A drone's landing leg, a 24 mm tube, has to be joined to the flat underside of its frame. Take as datum the point where the leg's axis meets that underside.

Going up, the right rear leg runs forward by 17.8° in the plane of its skid, and that plane leans inward by 8°. The same part, turned half round, serves the left front. The tube ends 21 mm down its axis from the datum, and an M4 bolt crosses it fore and aft, 42 mm down.

From above come four vertical M4 screws, 10 mm from the datum, ahead, behind and to each side. They reach 6 mm below the underside. A cover 5 mm below the frame leaves a 44 mm round hole, centred under the datum.

In a hard landing the foot pushes up with 330 N, 53 mm outboard of the datum and 31 mm behind it. Build 1,000 a year.

Two angles meet here: a round tube and a level plate about 19.5° out of square. I turn the body about the leg's axis from 6061-T6 bar, then mill its head to the slant on an angle plate. The four M4 holes are tapped in that set-up, square to the plate. No casting tool is needed for 1,000 a year.

The head is 37 mm across, enough metal round the screws, and its slanted end still passes the cover's hole. The threads are blind and end in solid metal above the tube.

Below, a 29 mm cup with a 24.2 mm bore holds the tube over 35 mm. The landing load has a lever of 61 mm, so it bends the cup by 20 N·m. At the cross-bolt's holes that is about 20 MPa. A small lead-in at the mouth helps the tube in.

CAD program (CadQuery, mm):

```python
"""Right leg socket."""

import cadquery as cq

LEG_D = 24
LEG_LEAN, LEG_RAKE = 8, 17.8
SOCKET_HEAD, SOCKET_CUP, SOCKET_NECK, SOCKET_FLOOR, SOCKET_LENGTH, SOCKET_BOLT, SOCKET_SCREW_R = 37, 29, 22, 21, 56, 42, 10
PITCH = {2.5: 0.45, 3: 0.5, 4: 0.7, 5: 0.8, 6: 1}
CLEAR = {2.5: 2.9, 3: 3.4, 4: 4.5, 5: 5.5, 6: 6.6}


def socket_level(hand):
    """The frame plate's underside, as a socket sees it."""
    rake = cq.Location((0, 0, 0), (1, 0, 0), LEG_RAKE)
    lean = cq.Location((0, 0, 0), (0, 1, 0), hand * LEG_LEAN)
    return cq.Plane(rake * lean)


SOCKET_PROFILE = [(0, 7), (SOCKET_HEAD / 2, 7), (SOCKET_HEAD / 2, -SOCKET_NECK + 4), (SOCKET_CUP / 2, -SOCKET_NECK), (SOCKET_CUP / 2, -SOCKET_LENGTH + 1),
                  (SOCKET_CUP / 2 - 1, -SOCKET_LENGTH), (LEG_D / 2 + 0.6, -SOCKET_LENGTH), (LEG_D / 2 + 0.1, -SOCKET_LENGTH + 0.5), (LEG_D / 2 + 0.1, -SOCKET_FLOOR), (0, -SOCKET_FLOOR)]

hand = 1
level = socket_level(hand)

socket = cq.Workplane("XZ").polyline(SOCKET_PROFILE).close().revolve(360, (0, 0), (0, 1))
socket = socket.cut(cq.Workplane(level).rect(2 * SOCKET_HEAD, 2 * SOCKET_HEAD).extrude(SOCKET_HEAD))

# a blind thread has three pitches of core hole below it
screws = cq.Workplane(level).polarArray(SOCKET_SCREW_R, 0, 360, 4).circle(4 / 2).extrude(-8.5)
cores = cq.Workplane(level).polarArray(SOCKET_SCREW_R, 0, 360, 4).circle((4 - PITCH[4]) / 2).extrude(-8.5 - 3 * PITCH[4])
bolt = cq.Workplane("XZ").center(0, -SOCKET_BOLT).circle(CLEAR[4] / 2).extrude(SOCKET_CUP, both=True)

result = socket.cut(screws).cut(cores).cut(bolt)
```
